- Two stacked battery modules of 52 kg must not part when somebody pulls at the top of the tower. One of these sits on each side of the joint.
- Each module has an M6 tapped seat; the two seats are flush and 72 mm apart, one above the other. Castings scatter, so allow 1 mm either way.
- Pins in the joint already stop sideways movement.
- Worst pull: 1 kN, along the line between the screws.
- An earth cable passes 14 mm to one side of that line. Power cables pass 12 mm outside the seats.
- Fitted on site with one key, under a ventilated cover in a damp garage.
- Yearly need: 60,000.

The pull is straight and the seats are flush, so a flat strip is enough. It is S235, 1.9 mm thick and 24 x 96 mm, which stays 2 mm clear of the earth cable. Blanking and piercing take one stroke, and zinc plating keeps off rust.

One hole is round, 6.6 mm. The other is a slot of 9 x 6.6 mm along the strip, which gives an M6 screw 1.5 mm either way for the castings' scatter.

Beside a hole, 17.4 x 1.9 mm of steel carries 1 kN at 30 MPa. Friction under the screw heads holds the slotted end at first. If it slips, the screw meets the slot's end after 3 mm at most, and the 7.5 mm of metal beyond shears at 35 MPa. So the joint can open slightly, but it can't come apart.

The R4 corners are safe for the installer's hands.

CAD program (build123d, mm):

```python
"""Link plate. Its slot takes up the scatter of two castings."""

from build123d import *

HEIGHT = 380
CLEAR = {3: 3.4, 4: 4.5, 5: 5.5, 6: 6.6}  # clearance holes
LINK_Y = 154
LINK_W = 24
BRACKET_T = 1.9
BRACKET_R = 4
LINK_REACH, LINK_SLOT = HEIGHT / 2 - LINK_Y, 9
CUT = Mode.SUBTRACT
MIDDLE = [(0, 0)]


def discs(d, z=0, at=MIDDLE, plane=Plane.XY):
    with BuildSketch(plane.offset(z)) as s:
        with Locations(*at):
            Circle(d / 2)
    return s.sketch


def rects(w, h, r=0, z=0, at=MIDDLE, plane=Plane.XY):
    with BuildSketch(plane.offset(z)) as s:
        with Locations(*at):
            RectangleRounded(w, h, r) if r else Rectangle(w, h)
    return s.sketch


def slots(length, width, z=0, at=MIDDLE, plane=Plane.XY, angle=0):
    with BuildSketch(plane.offset(z)) as s:
        with Locations(*at):
            SlotOverall(length, width, rotation=angle)
    return s.sketch


with BuildPart() as p:
    extrude(rects(LINK_W, 2 * LINK_REACH + LINK_W, BRACKET_R), BRACKET_T)
    extrude(discs(CLEAR[6], at=[(0, -LINK_REACH)]), BRACKET_T, mode=CUT)
    extrude(slots(LINK_SLOT, CLEAR[6], at=[(0, LINK_REACH)], angle=90), BRACKET_T, mode=CUT)

result = p.part
```
